The right end of our milling spindle runs in two taper roller bearings 32007, back to back in a plain 62 mm bore. Their inner rings are held 5 mm apart by another piece of 41 mm outside diameter. The outer rings need a piece between them too, together with a shim of nominally 0.5 mm that sets the bearings' play.

At the facing sides the outer rings have a bore of about 51 mm, and the roller cages stand out through it. The pair floats along the bore as the shaft warms, and the new piece must move with it. Allow 5 kN of axial force. It runs in gear oil and doesn't rotate. 150 a year.

With 5 mm between the rings and 0.5 taken by the shim, the ring is 4.5 mm long. Play is then adjusted by changing the shim, and the ring itself is never reworked.

Its outside is 61.9, 0.1 under the bore, so it is centred but slides with the bearings. The bore is 54. That clears the cages, which come out inside 51 mm, and leaves a land almost 4 mm wide against the outer rings. Its 0.5 mm chamfers and the outer rings' own corners, rounded by at least 1 mm, leave contact from 55 to at most 60 mm diameter. That is about 450 mm², and 5 kN presses on it with 11 MPa. Soft steel is ample for that.

So it is turned from free-cutting bar and parted off. The parted side is then ground parallel to the other within 0.01 mm, because a shim sets the play but can't straighten a tilted outer ring. It lives in oil and needs no finish.

The part in CadQuery (millimetres):

```python
"""Cup spacer."""

import cadquery as cq

BEARINGS = {"32008": (40, 68, 19), "32007": (35, 62, 18), "32005": (25, 47, 15), "31305": (25, 62, 18.25), "30204": (20, 47, 15.25), "30202": (15, 35, 11.75),  # ISO 355
            "RNA 4905": (30, 42, 17), "6208": (40, 80, 18), "6205": (25, 52, 15)}  # ISO 1206 and ISO 15
SHIM = 0.5
RIGHT_BEARINGS = (58, 99)
RIGHT_GAP = (RIGHT_BEARINGS[0] + BEARINGS["32007"][2], RIGHT_BEARINGS[1] - BEARINGS["32007"][2])  # room for both cages, which stand out past the cups' backs

result = (
    cq.Workplane("XY", origin=(0, 0, RIGHT_GAP[0]))
    .circle((BEARINGS["32007"][1] - 0.1) / 2)
    .circle(54 / 2)
    .extrude(RIGHT_GAP[1] - SHIM - RIGHT_GAP[0])
    .faces("<Z or >Z")
    .edges()
    .chamfer(0.5)
)
```
